- Hangs a welding torch under a robot's tool flange, and is half of the clamp that grips it.
- Datum: torch axis at the mounting ring's lower face; x forward, z up; mm.
- Ring: two M5 screws from above at x −34, y ±10.
- Torch: insulating sleeve, 38 across, from z −61 to −108, with a 42 lip below.
- Opposite clamp half, in front: 60 wide; four M5 screws at y ±24, z −74 and −96. The clamp must close on the sleeve.
- A 5 × 16 ceramic pin from behind, at z −82, keeps the torch from turning and sliding; it must stand 7 proud of the sleeve seat.
- Above the clamp, the torch cable's end is 46 across and needs free room.
- Load: up to 45 N at the torch tip, 383 below the datum.
- One per robot, 400 a year.

The torch needs a stiff bracket that passes behind its cable. I mill it in one piece from a 6061-T6 block, because a joint between arm and clamp could slip and spoil the taught position.

Above the clamp only a spine remains, 36 mm wide and 20 mm thick. Its front face lies 26 mm behind the axis, which leaves 3 mm to the cable's end. A 45 N blow at the tip bends it with 17 N m, about 8 MPa with the rear edges bevelled, so stiffness and not strength sets the section.

Below, two ears 15.5 mm thick widen the block to 60 mm, and the four M5 threads run right through them. The half bore is 38 mm, but the block stops 0.5 mm short of the axis. With the same on the other half, a 1 mm gap lets the clamp close. The pin is pressed into a blind reamed hole. Bevels at the rear and heel take off metal that would only come near the work.

The part in FreeCAD (millimetres):

```python
"""Torch post. Here z = 0 is the tool flange's face, 22 above the brief's datum, so the post's top lies at z = -22."""

import FreeCAD as App
import Part
from FreeCAD import Vector

FRONT, BACK, FAR, NEAR, UP, DOWN = (Vector(*v) for v in ((1, 0, 0), (-1, 0, 0), (0, 1, 0), (0, -1, 0), (0, 0, 1), (0, 0, -1)))
PITCH = {2.5: 0.45, 3: 0.5, 4: 0.7, 5: 0.8, 6: 1, 8: 1.25, 10: 1.5, 12: 1.75, 14: 2, 16: 2}
RUN_OUT, REAM_SHORT = 3, 0.6  # pitches of drilled hole under a thread; drilled hole under a reamer
INSULATOR_THICK = 10
TORCH_RING_THICK = 12
POST_TOP, POST_REAR, POST_FRONT, POST_HALF, POST_SCREWS = -INSULATOR_THICK - TORCH_RING_THICK, -46, -26, 18, [(-34, -10), (-34, 10)]
CLAMP_TOP = -84
CLAMP_UNDER = -130
CLAMP_HALF = 30
CLAMP_BORE = 38
CLAMP_GAP = 1
CLAMP_REAR = -16
CLAMP_SCREWS = [(y, z) for y in (-24, 24) for z in (-96, -118)]
BODY_PIN = (5, 16)
BODY_PIN_AT = Vector(-28, 0, -104)


def tap(point, up, size, depth):
    pitch = PITCH[size]
    return [Part.makeCylinder(size / 2, depth, point, -up),
            Part.makeCylinder((size - pitch) / 2, depth + RUN_OUT * pitch, point, -up)]


def ream(point, up, size, depth):
    return [Part.makeCylinder(size / 2, depth, point, -up),
            Part.makeCylinder((size - 0.2) / 2, depth + REAM_SHORT, point, -up)]


def bevel(start, end, size, up, side):
    corners = [start + way * size for way in (up, side, -up, -side)]
    return Part.Face(Part.makePolygon(corners + corners[:1])).extrude(end - start)


def block(x0, x1, y0, y1, z0, z1):
    return Part.makeBox(x1 - x0, y1 - y0, z1 - z0, Vector(x0, y0, z0))


def upright_bevels(name, up, x, half, size, top, under):
    return {f"{name} {word}": [bevel(Vector(x, way.y * half, top + 1), Vector(x, way.y * half, under - 1), size, up, way)]
            for word, way in (("near", NEAR), ("far", FAR))}


HALF_BORE = Part.makeCylinder(CLAMP_BORE / 2, CLAMP_TOP - CLAMP_UNDER + 0.5, Vector(0, 0, CLAMP_UNDER))
POST_BLOCK = (POST_REAR, -CLAMP_GAP / 2, -CLAMP_HALF, CLAMP_HALF, CLAMP_UNDER, POST_TOP)
POST_CUTS = {
    "flanks": [block(POST_REAR - 1, CLAMP_REAR, y0, y1, CLAMP_UNDER - 1, POST_TOP + 1)
               for y0, y1 in ((-CLAMP_HALF - 1, -POST_HALF), (POST_HALF, CLAMP_HALF + 1))],
    **upright_bevels("edge", BACK, POST_REAR, POST_HALF, 6, POST_TOP, CLAMP_UNDER),
    "heel": [bevel(Vector(POST_REAR, -POST_HALF - 1, CLAMP_UNDER), Vector(POST_REAR, POST_HALF + 1, CLAMP_UNDER), 12, BACK, DOWN)],
    "throat": [block(POST_FRONT, 0, -CLAMP_HALF - 1, CLAMP_HALF + 1, CLAMP_TOP, POST_TOP + 1)],
    "cap threads": [tool for y, z in CLAMP_SCREWS for tool in tap(Vector(-CLAMP_GAP / 2, y, z), FRONT, 5, 18)],
    "half bore": [HALF_BORE],
    "pin hole": ream(Vector(1 - CLAMP_BORE / 2, 0, BODY_PIN_AT.z), FRONT, BODY_PIN[0], 1 - CLAMP_BORE / 2 - BODY_PIN_AT.x),
    "ring threads": [tool for x, y in POST_SCREWS for tool in tap(Vector(x, y, POST_TOP), UP, 5, 12)],
}

part = block(*POST_BLOCK)
for tools in POST_CUTS.values():
    for tool in tools:
        part = part.cut(tool)

result = part.removeSplitter()
Part.show(result)
```
